This piece stands on the floor and carries the three hinged legs of a motion platform. 100 a year, for dry indoor use.

- Datum: platform centre. Leg stations lie at radius 400 mm, 120° apart, the first at (0, −400).
- At each station two bearing blocks stand 93 mm either side of the radial line. Each foot is 127 mm long (radially), 38 mm wide and 14 mm thick, with two M10 × 25 bolts 95 mm apart.
- 6 mm dowels, 10 mm deep, locate the blocks: two in one block, 32.5 mm either side of its middle, and one in the other, 32.5 mm toward the centre.
- A connector bracket takes M6 screws at (−19, 280) and (51, 280). An M5 earth screw goes at (−2, 165).
- Each block presses down or lifts with up to 4.5 kN in normal motion, and presses down with about 6 kN in an emergency stop.
- Three M12 floor anchors. Nothing may project below.
- People handle the edges.

The plate has to join three stations stiffly, lie flat on the floor and give thread to M10 bolts. Each bolt reaches 25 − 14 = 11 mm below its block, so a 12 mm S235 plate takes the whole thread and nothing sticks out underneath. No nuts or welded pads are needed.

A triangle follows the load from leg to leg. Its sides lie 335 mm from the centre, which leaves at least 6 mm outside the outer corners of the block feet. The tips are cut off at 535 mm and rounded to 20 mm, as nothing stands there.

Laser cutting gives the outline and the nine 13 mm anchor holes, one at the middle of each side and two at each station. Bolt holes are drilled and tapped, and dowel holes reamed to 5.98 mm for a press fit, because a laser leaves small holes in thick plate slightly tapered. Outline and anchor holes get a 0.5 mm chamfer on both faces for the hands.

The three anchors at the sides do not hold the plate down stiffly enough by themselves. A lifting block stands 300 mm from the nearest of them and 186 mm from the pressed block beside it. Taken as a strip 250 mm wide between those two, the plate would bend up by about 1.3 mm at 4.5 kN. At some 90 MPa it would not yield, but the leg would tilt by 0.4°. So each station has two anchor holes of its own, 135 mm either side of the radial line and 380 mm out along it, where a 24 mm washer clears the block's foot by 11 mm. With an anchor 42 mm beyond the block's middle, even a strip only as wide as the foot is long, 127 mm, lifts by about 0.1 mm, and the leg tilts by 0.03°. The floor thus takes nine M12 anchors, six more than the brief's three. On those three alone, the plate would have to be about 28 mm thick to be as stiff.

The model, in CadQuery:

```python
"""Base plate."""

import math
import cadquery as cq

LEG_R = 400
LEG_ANGLES = (0, 120, 240)
LEAD_IN = 0.5  # chamfer at the mouth of the dowel holes
DOWEL_D = 6
DOWEL_TIGHT = DOWEL_D - 0.02
BASE_T = 12
BASE_SIDE = 335  # centre to each side
BASE_TIP = 535  # centre to each cut corner
BASE_CORNER = 20
BASE_EDGE = 0.5  # chamfer of the cut edges on both faces
ANCHOR_R, ANCHOR_D = 310, 13
STATION_ANCHORS = [(-135, 20), (135, 20)]  # from the middle of each station: they hold a lifting block down
PILLOW_X = 93
PILLOW_BOLTS = 95
PILLOW_PINS = 65  # between the two dowels that place one block; the other block swings on a third until the two line up
BRACKET_X, BRACKET_Y = 16, 255
BRACKET_SCREWS = [(-35, 25), (35, 25)]
EARTH_AT = (BRACKET_X - 18, 165)
LEGS = [cq.Location((0, 0, 0), (0, 0, 1), a) * cq.Location((0, -LEG_R, 0)) for a in LEG_ANGLES]


def on_legs(points):
    """The same (x, y) of each leg, seen from the platform's centre."""
    return [(leg * cq.Location((x, y, 0))).toTuple()[0][:2] for leg in LEGS for x, y in points]


def polar(r, angle):
    return r * math.cos(math.radians(angle)), r * math.sin(math.radians(angle))


PILLOW_HOLES = [(sx * PILLOW_X, sy * PILLOW_BOLTS / 2) for sx in (-1, 1) for sy in (-1, 1)]
PILLOW_DOWELS = [(PILLOW_X, -PILLOW_PINS / 2), (PILLOW_X, PILLOW_PINS / 2), (-PILLOW_X, PILLOW_PINS / 2)]
ANCHORS = [polar(ANCHOR_R, 90 + a) for a in LEG_ANGLES] + on_legs(STATION_ANCHORS)
BRACKET_HOLES = [(BRACKET_X + x, BRACKET_Y + y) for x, y in BRACKET_SCREWS]


def triangle(inradius, angle):
    """A triangular plate with one corner at the given angle."""
    plate = cq.Workplane("XY").polygon(3, 4 * inradius).extrude(BASE_T)
    return plate.rotate((0, 0, 0), (0, 0, 1), angle)


base = (
    triangle(BASE_SIDE, -90)
    .intersect(triangle(BASE_TIP, 90))
    .edges("|Z")
    .fillet(BASE_CORNER)
    .faces(">Z")
    .workplane(origin=(0, 0, 0))
    .pushPoints(ANCHORS)
    .hole(ANCHOR_D)
    .faces("|Z")
    .edges()
    .chamfer(BASE_EDGE)
)
for points, d in ((on_legs(PILLOW_HOLES), 10), (BRACKET_HOLES, 6), ([EARTH_AT], 5)):
    base = base.faces(">Z").workplane(origin=(0, 0, 0)).pushPoints(points).hole(d)
base = (
    base.faces(">Z")
    .workplane(origin=(0, 0, 0))
    .pushPoints(on_legs(PILLOW_DOWELS))
    .cskHole(DOWEL_TIGHT, DOWEL_D + 2 * LEAD_IN, 90)
)

result = base
```
